A gesturing robot arm turns on an 8 mm shaft. Your part carries that shaft's two 608 bearings (8 x 22 x 7) on the robot's frame, so the servo that turns it feels no bending. We build 4,000 a year.

Zero is the frame's outer face, on the shaft's axis. M3 nuts wait in the frame at x ±20, y ±14, with screws from outside. The servo pokes through between them: 20 mm wide, up to 7.6 mm out. The bearings' outer ends must lie at 17.5 and 33.5 mm, to suit a clip and a collar on the shaft.

An angle sensor board, 10 x 14 mm, is bonded on at x = 20, facing outward, with its back at 26.5 mm. A ring magnet with a 30 mm bore turns round the axis from 32.5 mm outward.

Worst load: a sideways pull on the arm, 2.44 N m across the shaft. Moulds open straight, without side cores.

The bearing centres can only be 9 mm apart, so the pull puts 2.44/0.009 = 271 N on each. That calls for stiff seats, and glass-filled nylon gives them in one moulding with the legs.

A tube holds the bearings, with a shoulder between the seats. It is 27.3 mm outside, so it passes inside the 30 mm magnet. Draft would make the seats conical, so they are bored after moulding to 21.94 mm, a light press fit.

A 54 x 42 mm plate, 2.5 mm thick, surrounds the tube. Its outer face is at 26.5 mm, where the sensor board is bonded. Four hollow legs run from it to the frame and straddle the servo with 4.7 mm to spare on each side. The screws go down inside them onto 2.5 mm floors, so short M3 screws do. Across the 28 mm between leg rows, the pull loads each screw with 2.44/0.028/2 = 44 N.

Tube, legs and wells all lie along the mould's opening direction.

CAD program (build123d, mm):

```python
"""Shoulder housing. Two bearings carry the arm, so that the servo only turns it.

z counts outward from the robot's middle; the frame's outer face, the brief's zero, is at z = UPRIGHT_OUT = 91.52.
"""

import math
from build123d import *

SHEET = 1.52
CLEAR_M3 = 3.4
WELL_D = 7
POST_WALL = 1.8
B608 = (8, 22, 7)
PRESS = 0.06
UPRIGHT_X = 90
UPRIGHT_OUT = UPRIGHT_X + SHEET
PANEL = 2.5
SHOULDER_HOUSING, SHOULDER_FACE = (109, 125), 118
SHOULDER_PLATE, SHOULDER_POSTS = (54, 42), [(x, y) for x in (-20, 20) for y in (-14, 14)]


def stud(d, length, draft=0.6):
    """A drafted round along z, d across at z = 0 and wider at its far end."""
    return Solid.make_cone(d / 2, d / 2 + length * math.tan(math.radians(draft)), length)


def post(length, grow=POST_WALL, floor=2.5):
    """A hollow screw post that stands on z = 0: its outside, or with grow = 0 the well that the screw's head goes down."""
    lift = floor * (1 - grow / POST_WALL)
    return Pos(0, 0, lift) * stud(WELL_D + 2 * grow, length - lift)


def bearing_tube(bearing, start, end, parting, waist, relief=0):
    """A tube with a bearing seat at each end and a shoulder between them, drafted both ways from its parting outside and its waist inside. The first seat is deeper by `relief`."""
    seat, width, slope = (bearing[1] - PRESS) / 2, bearing[2], math.tan(math.radians(0.6))
    with BuildPart() as tube:
        with BuildSketch(Plane.XZ):
            Polygon((seat + 0.4, start), (seat + 2.7 - slope * (parting - start), start), (seat + 2.7, parting), (seat + 2.7 - slope * (end - parting), end), (seat + 0.4, end),
                    (seat, end - 0.4), (seat, end - width), (seat - 1.2, end - width), (seat - 1.35, waist), (seat - 1.2, start + width + relief), (seat, start + width + relief), (seat, start + 0.4), align=None)
        revolve(axis=Axis.Z)
    return tube.part


def shoulder_posts(grow):
    return [Pos(x, y, UPRIGHT_OUT) * post(SHOULDER_FACE - UPRIGHT_OUT + 1 - 2 * grow / POST_WALL, grow) for x, y in SHOULDER_POSTS]


with BuildPart() as housing:
    with BuildSketch(Plane.XY.offset(SHOULDER_FACE)):
        RectangleRounded(*SHOULDER_PLATE, 7)
        Circle(B608[1] / 2 + 1, mode=Mode.SUBTRACT)
    extrude(amount=-PANEL)
    add([bearing_tube(B608, *SHOULDER_HOUSING, SHOULDER_FACE, sum(SHOULDER_HOUSING) / 2), *shoulder_posts(POST_WALL)])
    add(shoulder_posts(0), mode=Mode.SUBTRACT)
    with Locations(*[(x, y, UPRIGHT_OUT) for x, y in SHOULDER_POSTS]):
        Cylinder(CLEAR_M3 / 2, 8, mode=Mode.SUBTRACT)

result = housing.part
```
